Two battery packs slide by hand into a drone's tray from opposite sides, and something in the middle must stop them and keep them apart. Each pack weighs 4.3 kg, has a hard plastic case 210 mm wide, rides on strips 3 mm above the 2 mm aluminium floor and is drawn inward by a strap; when home, the packs' inner faces are 8 mm apart. The tray's guide rails stand 106 mm either side of the centre. Under the floor, a sensor and a filter take up the centre line from 84 mm on one side to 48 mm on the other. One a drone, 100 a year, in damp and dust.

The packs are pushed against this piece many times a day, so it must not wear their cases. Acetal slides well, takes knocks and ignores water.

A straight bar is enough. It is sawn from flat stock, 8 mm thick to fill the gap, 190 mm long and 16 mm high. The length backs almost the whole pack and stays 11 mm short of each rail. The height reaches 13 mm above the pack's underside, so a pack can't ride over it.

Two M3 screws come up through the floor, 88 mm either side of the centre, where the underside is free. They go into threads tapped straight in the acetal. The strap and the packs press the bar from both sides, so the screws only keep it in place while a pack is out.

The model, in FreeCAD:

```python
"""Battery stop."""

import FreeCAD as App
import Part
from FreeCAD import Vector

STOP_SIZE, STOP_SCREW_Y = (8, 190, 16), 88  # between the packs


def opposite(spots):
    """The spots, and the same turned half round."""
    return [*spots, *[(-x, -y) for x, y in spots]]


STOP_SPOTS = opposite([(0, STOP_SCREW_Y)])

width, length, height = STOP_SIZE
stop = Part.makeBox(width, length, height, Vector(-width / 2, -length / 2, 0))
stop = stop.cut([Part.makeCylinder(3 / 2, height, Vector(x, y, 0)) for x, y in STOP_SPOTS])

result = stop
Part.show(result)
```
